Bearing housing for the twist joint of a robot's upper arm. Axis z, from its underside; mm.

- Arm's collar: 70.2 bore, z 0 to 24, radial 2.9 mm screws at +y (z 15.5) and 20° either side of -y (z 8).
- Hub: bearings 25 x 37 x 7 at z 7 and 17; below them a gear 36.3 across, z 0.5 to 6.5.
- Pinion: 17.5 across, at y 24.4, its end in a 4 x 9 x 4 bearing from z 7.
- Servo plate below: 2.9 mm screws at (±16.5, 22) and (±27, 3).
- Flange above: two lugs, radius 22 to 27, down to z 20, their +y faces on the x axis. They must stop the joint at ±75°.
- Leads pass at 25 radius on the -y side, and their plugs need 7 mm; the joint works over ±70°.

Bending 5.5 N m; the drive pushes on the stop with up to 6 N m. 40 a year.

Everything shares one 70 mm disc, 24 mm high, so the features are sorted by side: pinion at +y, leads at -y.

The bearings sit as far apart as the height allows above the gear, 10 mm between centres, which makes 5.5 N m into 550 N on each. A 3 mm shoulder parts them. Their seats are bored after printing, the pinion's is reamed, and the rings are bonded with 0.03 mm of play, because nylon relaxes round a press fit.

The leads get a curved slot 7 mm wide over 160°, so the joint can turn past them. At the top the slot continues as a groove 4.5 mm deep over 330°. The 30° left standing at +y is the stop: a lug meets either end after 75°. At 6 N m the lug presses with 245 N on 5 x 4 mm, 12 MPa, which nylon bears.

Sintering forms the curved slots directly. Screws cut their own threads in pilot holes.

The model, in build123d:

```python
"""Twist housing."""

import math
from collections import namedtuple
from functools import cache
from build123d import *

Y = Vector(0, 1, 0)
Z = Vector(0, 0, 1)
Fix = namedtuple("Fix", "kind at way grip")  # a screw: its standard, the seat of its head, the way it comes from, the length it clamps
Seat = namedtuple("Seat", "size at way deep")  # of a bearing in nylon: its mouth, the way that it faces, its depth
BOND = 0.03  # play of a bearing's ring in a reamed or bored nylon seat, or on a journal that is nylon or can't be pressed in; epoxy fills it
DRILL_POINT = 0.6  # depth to radius
LEAD = 0.5  # lead-in chamfers
RANGE = {"shoulder pitch": (-45, 150), "shoulder roll": (0, 110), "arm twist": (-70, 70), "elbow": (0, 120), "forearm twist": (-80, 80),
         "wrist deviation": (-25, 25), "wrist flexion": (-45, 45), "spread": (-15, 15), "swing": (-40, 40), "bend": (0, 85),
         "head yaw": (-60, 60), "head pitch": (-7, 23)}
OVERRUN = 5  # degrees from the ends of an arm's twist ranges to the stops that guard the leads
BEARINGS = {"6808": (40, 52, 7), "6805": (25, 37, 7), "6800": (10, 19, 5), "636": (6, 22, 7), "684": (4, 9, 4), "683": (3, 7, 3)}
CARTRIDGE = 24
HUB_FLANGE = 7
CARTRIDGE_SEATS = (7, 17)
CARTRIDGE_BORES = [Seat("6805", (0, 0, 0), -Z, CARTRIDGE_SEATS[0] + 7), Seat("6805", (0, 0, CARTRIDGE), Z, CARTRIDGE - CARTRIDGE_SEATS[1])]
LEAD_RING, LEAD_WAY = 25, 7  # radius and width of the leads' way past the bearings, which passes their plugs
STOP_PLAY = 0.5  # round a stop lug in its groove
ARM_STOP_DEEP = 4
MODULE = 1.25
PINION_TEETH = 12
HEAD_END = -70
ARM_CARTRIDGE = Pos(0, 0, HEAD_END - 1 - CARTRIDGE) * Rot(0, 0, 180)
CARTRIDGE_R = 35
TWIST_TEETH = 27
TWIST_PLATE = 4
TWIST_CENTRES = MODULE * (TWIST_TEETH + PINION_TEETH) / 2
TWIST_BORE = Seat("684", (0, TWIST_CENTRES, HUB_FLANGE), -Z, 4)  # of the bearing on the pinion's free end
TWIST_PLATE_SCREWS = [Fix("TAPPING 2.9x13", (s * x, y, -TWIST_PLATE), -Z, TWIST_PLATE) for s in (-1, 1) for x, y in ((16.5, 22), (27, 3))]
ARM_CARTRIDGE_SCREWS = [Fix("TAPPING 2.9x9.5", (0, -38, -79.5), -Y,
                            3)] + [Fix("TAPPING 2.9x9.5", (38.5 * math.sin(math.radians(a)), 38.5 * math.cos(math.radians(a)), -87),
                                       Vector(math.sin(math.radians(a)), math.cos(math.radians(a)), 0), 3.5) for a in (-20, 20)]


def spot(axis, h, u=0, v=0):
    """The point h along an axis, at u, v on the other two, in the order x, y, z."""
    return Vector({"x": (h, u, v), "y": (u, h, v), "z": (u, v, h)}[axis])


def turned(axis, profile, u=0, v=0):
    """A solid of revolution from its (radius, height) corners."""
    face = Face(Wire.make_polygon([spot(axis, h, u + r, v) for r, h in profile]))
    return Solid.revolve(face, 360, Axis(spot(axis, 0, u, v), spot(axis, 1)))


def rod(axis, d, a, b, u=0, v=0):
    return Solid.make_cylinder(d / 2, abs(b - a), Plane(spot(axis, min(a, b), u, v), z_dir=spot(axis, 1)))


def spigot(axis, d, root, tip, u=0, v=0, lead=LEAD):
    """A journal with a lead-in at its tip."""
    s = math.copysign(lead, tip - root)
    return turned(axis, [(0, root), (d / 2, root), (d / 2, tip - s), (d / 2 - lead, tip), (0, tip)], u, v)


def arc_slot(r, width, a0, a1, z0, z1):
    """A curved slot about z, between two angles from +x."""
    ring = Solid.revolve(Face(Wire.make_polygon([(r - width / 2, 0, z0), (r + width / 2, 0, z0), (r + width / 2, 0, z1), (r - width / 2, 0, z1)])),
                         a1 - a0, Axis.Z)
    return Rot(0, 0, a0) * ring


def cut(*solids):
    add(list(solids), mode=Mode.SUBTRACT)


HEADS = {"ISO4762": {2: (3.8, 2), 3: (5.5, 3), 4: (7, 4), 5: (8.5, 5), 6: (10, 6)}, "ISO7380-2": {3: (6.9, 1.65), 4: (9.4, 2.2), 5: (11.8, 2.75)},
         "WAFER": {2: (6, 1.3)}, "TAPPING": {2.2: (4.2, 1.8), 2.9: (5.5, 2.4)}}
PILOT = {2.2: 1.7, 2.9: 2.3}
INSERTS = {2: 3, 3: 6, 4: 8}


def screw_sizes(kind):
    """Thread, length, head diameter and head height."""
    family, size = kind.split()
    d, length = map(float, size.lstrip("M").split("x"))
    return (d, length, *HEADS[family][d])


def seat(fix):
    return Plane(fix.at, z_dir=fix.way).location


def pilots(fixes, at=Location(), past=1):
    """Pilot holes of thread-forming screws, which run on past their tips, or the seats of heat-set inserts."""
    out = []
    for fix in fixes:
        d, length, _, _ = screw_sizes(fix.kind)
        if fix.kind.startswith("TAPPING"):
            shape = [(0, 0.6 - fix.grip), (PILOT[d] / 2, 0.6 - fix.grip), (PILOT[d] / 2, -length - past), (0, -length - past)]
        else:
            floor = -fix.grip - INSERTS[d] - 1.5
            shape = [(0, 0.6 - fix.grip), (d / 2 + 0.5, 0.6 - fix.grip), (d / 2 + 0.5, floor), (0, floor)]
        out.append(at * seat(fix) * turned("z", shape))
    return out


def seats(bores, lead=LEAD, at=Location()):
    """Bearing seats. A small one is reamed, and its floor is the drill's cone, which bears on the outer ring alone; a large one is bored flat."""
    out = []
    for size, mouth, way, deep in bores:
        r = (BEARINGS[size][1] + BOND) / 2
        shape = [(0, 0), (r + lead, 0), (r, -lead), (r, -deep), (0, -deep - DRILL_POINT * r * (2 * r < 25))]
        out.append(at * Plane(mouth, z_dir=way).location * turned("z", shape))
    return out


def race(size, share):
    """The diameter that lies this share of the way from a bearing's bore to its outside."""
    inside, outside, _ = BEARINGS[size]
    return inside + share * (outside - inside)


def cartridge_bores():
    """Two 6805 seats with a shoulder between them."""
    return [*seats(CARTRIDGE_BORES), rod("z", race("6805", 0.7), *CARTRIDGE_SEATS)]


@cache
def make_twist_housing():
    back, stop = ARM_CARTRIDGE.inverse(), RANGE["arm twist"][1] + OVERRUN
    with BuildPart() as housing:
        add(spigot("z", 2 * CARTRIDGE_R, CARTRIDGE, 0, lead=1))
        cut(*cartridge_bores(), arc_slot(LEAD_RING, LEAD_WAY, 190, 350, 0, CARTRIDGE), *pilots(ARM_CARTRIDGE_SCREWS, back), *pilots(TWIST_PLATE_SCREWS))
        # room for the gear and the pinion, and the seat of the pinion's bearing
        cut(rod("z", 38.4, 0, HUB_FLANGE - 0.3), rod("z", 18.5, 0, HUB_FLANGE, 0, TWIST_CENTRES), *seats([TWIST_BORE], 0.3))
        # groove of the flange's lugs, whose ends stop the twist
        cut(arc_slot(LEAD_RING, LEAD_WAY, 180 - stop, 360 + stop, CARTRIDGE - ARM_STOP_DEEP - STOP_PLAY, CARTRIDGE))
    return housing.part


result = make_twist_housing()
```
